The longest link of a 6 kg robot arm carries the elbow from the shoulder, 500 a year. Between the end faces of its two neighbours' collars are 512 mm on one straight axis. The shoulder collar is 131 mm across with a Ø120 bore and twenty-eight 5.5 mm radial holes; the elbow collar is 121 mm across with a Ø110 bore and sixteen. Each accepts a spigot 14 mm long, has its holes 5 mm from the end face, and has a slot for a 3 mm clocking pin, both slots on the same side and each midway between two holes. About 10 mm in, a cone narrows the bores to Ø118.6 and Ø108.6, where an O-ring on the spigot seals. The shoulder drive reaches 450 N m, the M5 screws are tightened to 6.5 kN, cables must pass and be tied inside, and dust and washing water must stay out.

Bending and screw preload set the shape: a wide thin tube between two thick ends. I cast it in one piece from A356 and treat it to T6, so that the threads bear 6.5 kN.

The waist is 102 mm across with a 4 mm wall. Its section modulus is 29,000 mm³, so 450 N m gives at most 15.5 MPa. Smooth flares lead out to 135 mm at the shoulder and 125 mm at the elbow.

Each end is a machined spigot with a 13 mm wall. The M5 holes can then stay blind, with about 2 mm of metal beyond the drill point, and no water follows the threads. The O-ring sits on a narrower nose, so it passes the collar's holes without being cut.

The cavity is wider behind the shoulder spigot than in it. A sand core can be broken out of that space, where a steel one would be trapped.

The model, in CadQuery:

```python
"""Upper arm."""

from math import radians, tan
import cadquery as cq

UPPER_ARM = 670
ARM_WALL = 4
CAST_RADIUS = 3
CORE_PRINT = 25
FIT = 0.02
SEAM_FIT = 0.02
PRESS = 0.01
LEAD_IN = 0.5
SCREW, SCREW_PITCH, SCREW_LENGTH = 5, 0.8, 10
BUTTON_HEIGHT = 2.75  # ISO 7380
HEAD_SINK = 0.2
BAND = 2
COLLAR = 10
SPIGOT_LENGTH = 14
SPIGOT_WALL = 13
SCREW_AT = 5
NECK_STEP = 0.5
GROOVE_WIDTH = 2
GROOVE_DEPTH = 1.15
NOSE_STEP, NOSE_LENGTH, NOSE_LAND = 0.7, 4.2, 1.2  # the O-ring sits on a narrower nose, and passes the collar's holes untouched
PIN = 3
PIN_AT = 3.5

LARGE_NECK_RADIUS = 68 - NECK_STEP
LARGE_SPIGOT = 60
LARGE_SEAM_SCREWS = 28
LARGE_HOUSING_NECK = 74
ELBOW_NECK_RADIUS = 63 - NECK_STEP
ELBOW_SPIGOT = 55
ELBOW_SEAM_SCREWS = 16
ELBOW_HOUSING_NECK = 64

UPPER_LENGTH = UPPER_ARM - LARGE_HOUSING_NECK - COLLAR - ELBOW_HOUSING_NECK - COLLAR
WAIST = 51
SHOULDER_FLARE = ((LARGE_NECK_RADIUS, 0), (61, 24), (55.6, 50), (52.3, 91), (WAIST, 156))
ELBOW_FLARE = ((WAIST, 428), (52.6, 459), (55.8, 476), (61, 493), (ELBOW_NECK_RADIUS, 504))
POINT = tan(radians(90 - 118 / 2))


def drill_bit(d, depth, core, deep):
    """A stepped drill that goes in toward -x, with its mouth at the origin."""
    return (
        cq.Workplane("XY")
        .polyline([(0.1, 0), (0.1, d / 2), (-depth, d / 2), (-depth, core / 2), (-deep, core / 2), (-deep - POINT * core / 2, 0)])
        .close()
        .revolve(360, (0, 0, 0), (1, 0, 0))
    )


def spigot(radius, neck_radius, seam_screws):
    """From the shoulder to the tip, with the O-ring's groove."""
    r, gland = radius - SEAM_FIT, radius - NOSE_STEP
    nose, root = gland - 2 * FIT, gland - GROOVE_DEPTH
    step = NOSE_LENGTH - SPIGOT_LENGTH
    groove = NOSE_LAND - SPIGOT_LENGTH
    body = (
        cq.Workplane("XZ")
        .polyline([
            (0, 0), (r, 0), (r, step + 0.3), (r - 0.3, step), (nose, step),
            (nose, groove + GROOVE_WIDTH), (root, groove + GROOVE_WIDTH), (root, groove), (nose, groove),
            (nose, -SPIGOT_LENGTH + LEAD_IN), (nose - LEAD_IN, -SPIGOT_LENGTH), (0, -SPIGOT_LENGTH),
        ])
        .close()
        .revolve(360, (0, 0, 0), (0, 1, 0))
    )

    # All blind and drilled to a stop, so that none passes the O-ring by.
    wall = neck_radius - BAND - radius
    depth = SCREW_LENGTH - (wall - BUTTON_HEIGHT - HEAD_SINK) + 1.5 * SCREW_PITCH
    tap = drill_bit(SCREW, depth, SCREW - SCREW_PITCH, depth + 1.5 * SCREW_PITCH).val()
    screw_holes = (
        cq.Workplane("XY", origin=(0, 0, -SCREW_AT))
        .polarArray(radius, 180 / seam_screws, 360, seam_screws)
        .eachpoint(lambda loc: tap.moved(loc), useLocalCoordinates=True)
    )
    pin_depth = COLLAR - wall + 1
    pin_hole = drill_bit(PIN - 2 * PRESS, pin_depth, 2.8, pin_depth + 0.5).translate((radius, 0, -PIN_AT))
    return body.cut(screw_holes).cut(pin_hole)


def flares(shoulder, elbow):
    """Draws the waist, and arcs that run smoothly out of it through these points."""
    edges = [cq.Edge.makeLine(cq.Vector(*shoulder[-1]), cq.Vector(*elbow[0]))]
    for points, heading in ((shoulder[::-1], cq.Vector(0, -1)), (elbow, cq.Vector(0, 1))):
        for start, end in zip(points, points[1:]):
            arc = cq.Edge.makeTangentArc(cq.Vector(*start), heading, cq.Vector(*end))
            heading = arc.tangentAt(1)
            edges.append(arc)
    return edges


def flared_profile(shoulder, elbow, ends):
    """The flares, closed by a polyline from the elbow's end to the shoulder's."""
    rest = cq.Wire.makePolygon([cq.Vector(*p) for p in (elbow[-1], *ends, shoulder[0])])
    return cq.Sketch().face(cq.Wire.assembleEdges(flares(shoulder, elbow) + rest.Edges()))


def upper_arm_skin():
    profile = flared_profile(SHOULDER_FLARE, ELBOW_FLARE, [(ELBOW_NECK_RADIUS, UPPER_LENGTH), (0, UPPER_LENGTH), (0, 0)])
    return cq.Workplane("XZ").placeSketch(profile).revolve(360, (0, 0, 0), (0, 1, 0))


def upper_arm_room():
    """The wall follows the flares, and thickens under the spigots"""
    low, high = LARGE_SPIGOT - SPIGOT_WALL, ELBOW_SPIGOT - SPIGOT_WALL
    first, last = -SPIGOT_LENGTH - 2 * CORE_PRINT, UPPER_LENGTH + SPIGOT_LENGTH + 2 * CORE_PRINT
    shoulder, elbow = ([(r - ARM_WALL, z) for r, z in flare] for flare in (SHOULDER_FLARE, ELBOW_FLARE))
    shoulder[0] = (shoulder[1][0] + 3.5, 10)
    profile = flared_profile(shoulder, elbow, [(high, UPPER_LENGTH - 2), (high, last), (0, last), (0, first), (low, first), (low, 2)])
    for corner in (shoulder[0], elbow[-1]):
        profile = profile.reset().vertices(cq.selectors.NearestToPointSelector((*corner, 0))).fillet(CAST_RADIUS)
    return cq.Workplane("XZ").placeSketch(profile.reset()).revolve(360, (0, 0, 0), (0, 1, 0))


shoulder_spigot = spigot(LARGE_SPIGOT, LARGE_NECK_RADIUS, LARGE_SEAM_SCREWS)
elbow_spigot = (
    spigot(ELBOW_SPIGOT, ELBOW_NECK_RADIUS, ELBOW_SEAM_SCREWS)
    .rotate((0, 0, 0), (1, 0, 0), 180)
    .translate((0, 0, UPPER_LENGTH))
)

result = upper_arm_skin().union(shoulder_spigot).union(elbow_spigot).cut(upper_arm_room())
```
